- Shuts the open face of a filament feeder, so that its pressing lever stays on its pivot, and covers the filament switch and sensing ball, which are held without it.
- Each printer has a left and a right feeder, mirror images of each other. One part for both is wanted; 3,000 a year.
- Datum: the motor's axis, on the feeder's open face.
- The feeder's base extends from x = −32 to 27 and y = −21 to 21.
- The motor's shaft, 5 mm across, turns and stands 1 mm out of the face.
- M3 x 30 screws go through the cover and 23 mm of feeder and wall into the motor, whose threads are 4.5 mm deep. They sit at (15.5, 15.5), (15.5, −15.5) and (−15.5, −15.5).
- The lever swings just below the face and does not push on the cover.
- Warm from the motor; indoors.

A plain flat plate does this job. With no feature on either face it can be turned over, so the same print fits the left and the right feeder.

The screws set the thickness. Of their 30 mm, 23 pass through feeder and wall. A 3 mm cover leaves 4 mm in the motor's thread, just short of its 4.5 mm bottom. A 2 mm cover would let them bottom before they clamp.

The plate is 59 x 42 mm, the same as the feeder's base, with its corners cut 2 mm. The shaft's end stands out into a 6 mm hole, with 0.5 mm clear all round. The three screw holes are 3.3 mm.

PETG takes the motor's warmth, and the plate prints flat without support.

The part in CadQuery (millimetres):

```python
"""Extruder cover. The origin is on the motor's axis at mid-thickness, 1.5 above the feeder's open face."""

import cadquery as cq

SIDES = (-1, 1)
M3_PASS = 3.3
MOTOR_PITCH = 31
SHAFT_D = 5
MOTOR_HOLES = [(a * MOTOR_PITCH / 2, b * MOTOR_PITCH / 2) for a in SIDES for b in SIDES]
INLET_X, OUTLET_X, EXTRUDER_HALF = -32, 27, 21
COVER_THICK = 3

COVER_BOLTS = [(x, y) for x, y in MOTOR_HOLES if x > 0 or y < 0]

cover = (
    cq.Workplane("XY")
    .box(OUTLET_X - INLET_X, 2 * EXTRUDER_HALF, COVER_THICK)
    .translate(((INLET_X + OUTLET_X) / 2, 0, 0))
    .edges("|Z")
    .chamfer(2)
    .faces(">Z")
    .workplane(origin=(0, 0, 0))
    .pushPoints(COVER_BOLTS)
    .hole(M3_PASS)
    .faces(">Z")
    .workplane(origin=(0, 0, 0))
    .hole(SHAFT_D + 1)
)

result = cover
```
